At three joints of a robot, the cable bundle leaves a hollow axis and must be held far enough away that it can twist over a good length. One bracket should serve all three places, 4,500 a year.

Each place is a milled recess of 52 × 38 mm, its corners rounded by 10 mm, with two M5 threads, 16 mm apart across its width and 14 mm from one end. From the line of these threads, the middle of the bundle passes 45 mm away, beyond the recess's far end. The bundle is up to 21.5 mm thick and is to be strapped about 100 mm above the recess's floor. The strap is up to 12 mm wide.

The bundle tugs with up to 50 N as the joint turns, millions of times. Its jackets must not chafe. Oil mist is present.

The strap point lies high above the screws and to one side of them, which makes this an angle: a 44 mm foot and a 112 mm leg, both 30 mm wide. The foot leaves 4 mm along each side of the recess and at least 1.5 mm in its rounded corners. Its 5.5 mm holes lie 34 mm from the leg's outer face, so the bundle rests against that face.

A window of 14 × 14 mm, centred 97 mm up, takes the strap. It leaves 8 mm of steel on either side and above.

Thickness follows from the tug. With 2 mm, the bend would see some 235 MPa, beyond the 140 MPa that DC01 is sure to hold. With 3 mm, 50 N × 94 mm on 45 mm³ would give 104 MPa. The 140 MPa are its yield, though, and the tug comes millions of times and may reverse as the joint turns back. DC01 then endures about 0.45 × 270 = 120 MPa, while the tight bend would raise the 104 MPa by 1.3 at its inside, to some 135 MPa, and the bracket could crack there. So the sheet is 4 mm thick, with a 4 mm radius inside the bend: 50 N × 93 mm on 80 mm³ gives 58 MPa, and some 75 MPa at the inside. With the foot's own bending, the strap point moves by up to 0.9 mm.

The blank is laser-cut and bent once. The outer corners are rounded by 3 mm, and the piece is tumbled before zinc plating, because a laser's edge would cut into the jackets.

CAD program (build123d, mm):

```python
"""Tie bracket. The recess's floor is z = 0; the line of its threads is at x = 34, and the bundle passes on the -x side of the leg."""

import math
from collections import namedtuple
from build123d import *

Hole = namedtuple("Hole", "place d depth kind above pitch drilled", defaults=("drill", 0, 0, 0))
Seat = namedtuple("Seat", "place d depth cored fit above", defaults=(0, True, 0))
Pad = namedtuple("Pad", "place length width radius stock hollow", defaults=(4, 0))
Groove = namedtuple("Groove", "place d width bore")
Mouth = namedtuple("Mouth", "place d")
Funnel = namedtuple("Funnel", "place d")
Slot = namedtuple("Slot", "place d depth")  # for a dowel; it is longer along x
Keyseat = namedtuple("Keyseat", "place length width depth")
DRAFT = 1.5
LEAD_IN = 0.6
RING_LEAD_IN = 1.2
PITCH = {3: 0.5, 4: 0.7, 5: 0.8, 6: 1, 8: 1.25, 10: 1.5, 12: 1.75, 16: 2}
CLEAR = {3: 3.4, 4: 4.5, 5: 5.5, 6: 6.6, 8: 9, 10: 11, 12: 13.5}
FUNNEL_ANGLE, FUNNEL_LENGTH = 15, 2.5  # ISO 3601-2 lead-in for an O-ring
SLOT_FREE = 0.5  # the second dowel of a wide pair stands in a slot, which is free by so much toward the first and away from it
STOUT = 4  # the sheet, and the radius inside its bend: 3 could crack there under the reversing tug
BRACKET_FOOT, BRACKET_LEG, BRACKET_WIDE, BRACKET_HOLES, BRACKET_REACH = 44, 42, 30, [(0, -8), (0, 8)], 34
TIE_WINDOW, TIE_HIGH, CORNER = (14, 14), 27, 3
TIE_REACH = 70  # added to the leg's length and the window's height, to give the harness length to twist in


def polar(radius, angle):
    return radius * math.cos(math.radians(angle)), radius * math.sin(math.radians(angle))


def spread(place, points, z=0):
    return [place * Pos(x, y, z) for x, y in points]


def up(z):
    return Pos(0, 0, z)


FLIP = Rot(180, 0, 0)


def hull(circles):
    """The outline stretched round circles (x, y, radius), which are given anticlockwise."""
    normals = []
    for (x0, y0, r0), (x1, y1, r1) in zip(circles, circles[1:] + circles[:1]):
        normals.append(math.degrees(math.atan2(y1 - y0, x1 - x0) - math.acos((r0 - r1) / math.hypot(x1 - x0, y1 - y0))))
    on = lambda circle, angle: Vector(circle[:2]) + Vector(polar(circle[2], angle))
    with BuildSketch() as outline:
        with BuildLine():
            for k, circle in enumerate(circles):
                a, b = normals[k - 1], normals[k]
                ThreePointArc(on(circle, a), on(circle, a + (b - a) % 360 / 2), on(circle, b))
                Line(on(circle, b), on(circles[(k + 1) % len(circles)], b))
        make_face()
    return outline.sketch


def shape(corners):
    """A polygon; a corner (x, y, radius) is rounded."""
    with BuildSketch() as outline:
        Polygon(*[c[:2] for c in corners], align=None)
        for x, y, radius in (c for c in corners if len(c) == 3):
            fillet(outline.vertices().sort_by_distance((x, y, 0))[0], radius)
    return outline.sketch


def oblong(length, width, radius, x=0, y=0):
    with BuildSketch() as outline, Locations((x, y)):
        if length == width == 2 * radius:
            Circle(radius)
        else:
            RectangleRounded(length, width, radius)
    return outline.sketch


def spun(corners):
    """A solid of revolution about z from its half section (radius, z)."""
    with BuildPart() as solid:
        revolve(Plane.XZ * shape(corners), Axis.Z)
    return solid.part


def drum(diameter, z0, z1):
    return Solid.make_cylinder(diameter / 2, z1 - z0, Plane.XY.offset(z0))


def prism(outline, z0, z1):
    return Solid.extrude(up(z0) * outline.face(), (0, 0, z1 - z0))


def slab(outline, above, below=0, edge=0, draft=DRAFT):
    """An outline drawn both ways from the parting with draft, its end edges rounded."""
    with BuildPart() as solid:
        for way, amount in ((1, above), (-1, below)):
            if amount:
                with BuildPart(mode=Mode.PRIVATE) as half:
                    extrude(outline, amount, dir=(0, 0, 1), taper=draft)
                    if edge:
                        fillet(half.edges().group_by(Axis.Z)[-1], min(edge, amount - 2))
                add(half.part if way > 0 else half.part.mirror(Plane.XY))
    return solid.part


def tap_drill(hole):
    """Diameter and depth of the hole under a thread."""
    pitch = hole.pitch or PITCH[hole.d]
    return round(hole.d - pitch + 0.01, 1), hole.drilled or hole.depth + 3 * pitch


def cutter(feature):
    """What one machined feature takes away."""
    f, point = feature, math.tan(math.radians(20)) / 2
    if isinstance(f, Pad):
        return f.place * prism(oblong(f.length, f.width, f.radius), 0, f.stock)
    if isinstance(f, Keyseat):
        return f.place * prism(hull([(way * (f.length - f.width) / 2, 0, f.width / 2) for way in (-1, 1)]), -f.depth, 1)
    if isinstance(f, Groove):
        return f.place * drum(f.d, -f.width, 0)
    r = f.d / 2
    if isinstance(f, Mouth):
        return f.place * spun([(0, 0), (r + RING_LEAD_IN, 0), (r, -RING_LEAD_IN), (0, -RING_LEAD_IN)])
    if isinstance(f, Funnel):
        return f.place * spun([(0, 0), (r + FUNNEL_LENGTH * math.tan(math.radians(FUNNEL_ANGLE)), 0), (r, -FUNNEL_LENGTH), (0, -FUNNEL_LENGTH)])
    if isinstance(f, Slot):
        outline = lambda radius: hull([(way * SLOT_FREE, 0, radius) for way in (-1, 1)])
        return f.place * (prism(outline(r), -f.depth, 0) + FLIP * slab(outline(r + LEAD_IN), LEAD_IN, draft=45))
    led = isinstance(f, Seat) and f.fit or isinstance(f, Hole) and f.kind == "ream"
    mouth = [(0, f.above), (r + LEAD_IN, 0), (r, -LEAD_IN)] if led and not f.above else [(0, f.above), (r, f.above)]
    if isinstance(f, Seat) or f.kind == "flat":
        floor = [(0, -f.depth)]
    elif f.kind == "sink":
        return f.place * spun([(0, 0), (r, 0), (0, -r)])
    elif f.kind == "drill":
        floor = [(0, -f.depth - f.d * point)]
    else:
        core, deep = tap_drill(f) if f.kind == "tap" else (f.d - 0.2, f.depth + 1.5)
        floor = [(core / 2, -f.depth), (core / 2, -deep), (0, -deep - core * point * (core <= 25))]
    return f.place * spun([*mouth, (r, -f.depth), *floor])


def machine(features):
    add([cutter(f) for f in features], mode=Mode.SUBTRACT)


def angle(foot, leg, wide, thick):
    """An angle of sheet: the foot lies on z = 0 toward +x, the leg stands on x = 0."""
    section = shape([(0, 0, 2 * thick), (foot, 0), (foot, thick), (thick, thick, thick), (thick, leg), (0, leg)])
    with BuildPart() as bent:
        extrude(Plane.XZ * section, wide / 2, both=True)
        fillet(bent.edges().filter_by(Axis.X).group_by(Axis.Z)[-1] + bent.edges().filter_by(Axis.Z).group_by(Axis.X)[-1], CORNER)
    return bent.part


longer = TIE_REACH
thick = STOUT

with BuildPart() as bracket:
    add(angle(BRACKET_FOOT, BRACKET_LEG + longer, BRACKET_WIDE, thick))
    machine([Hole(p, CLEAR[5], thick) for p in spread(Pos(BRACKET_REACH, 0, thick), BRACKET_HOLES)])
    extrude(Plane.YZ * oblong(*TIE_WINDOW, 2, 0, TIE_HIGH + longer), thick, mode=Mode.SUBTRACT)

result = bracket.part
```
